Grit and stones leave a suction hose at about 31 m/s and hit a sheet-aluminium baffle inside the hopper. Please protect the baffle's front face; 50 pieces a year.

The face is 220 wide and 190 high. At the top it runs into a bend with an outside radius of 9. The hose's opening is 144 across and points squarely at the face. Its centre is on the middle line, 95 below the top.

Reckon with stones of 20 g. Damp, outdoor temperatures, and noise matters near houses. Tools cannot reach behind the baffle.

A 20 g stone brings 0.5 × 0.02 × 31² = 9.6 J. Bare aluminium would dent and ring, so the face gets something that gives way and springs back: 4 mm EPDM sheet, which stands water and weather.

It is a plain rectangle, 220 × 176, cut with a knife die. That covers the full width. It starts 14 below the top, past the 9 bend, and so lies flat, and it runs to the lower edge. The opening's outline falls between 23 and 167 below the top, so the pad covers it with 9 to spare above, 23 below and 38 at each side.

There are no holes. Screw heads would stand in the stream, and nuts could not be reached, so it is glued on. The 5 mm corner radii give the stream no sharp tip to peel.

The part in build123d (millimetres):

```python
"""Baffle liner."""

import math
from build123d import *

def outline(*corners, mode=Mode.ADD):
    """Sketches a polygon; a corner (x, y, r) is rounded."""
    points, edges, ends = [Vector(*c[:2]) for c in corners], [], []
    for k, corner in enumerate(corners):
        here, r = points[k], corner[2] if len(corner) > 2 else 0
        a, b = (points[k - 1] - here).normalized(), (points[(k + 1) % len(points)] - here).normalized()
        half = math.acos(max(-1, min(1, a.dot(b)))) / 2
        ends.append((here + a * (r / math.tan(half)), here + b * (r / math.tan(half))))
        if r:
            edges.append(Edge.make_three_point_arc(ends[-1][0], here + (a + b).normalized() * (r / math.sin(half) - r), ends[-1][1]))
    edges += [Edge.make_line(p[1], q[0]) for p, q in zip(ends, ends[1:] + ends[:1]) if (p[1] - q[0]).length > 1e-6]
    add(Face(Wire(edges)), mode=mode)


def window(x0, x1, y0, y1, r=0, mode=Mode.SUBTRACT):
    outline((x0, y0, r), (x1, y0, r), (x1, y1, r), (x0, y1, r), mode=mode)


BAFFLE = (220, 190)

with BuildPart() as liner:
    with BuildSketch():
        window(-BAFFLE[0] / 2, BAFFLE[0] / 2, -BAFFLE[1], -14, 5, Mode.ADD)
    extrude(amount=4)

result = liner.part
```
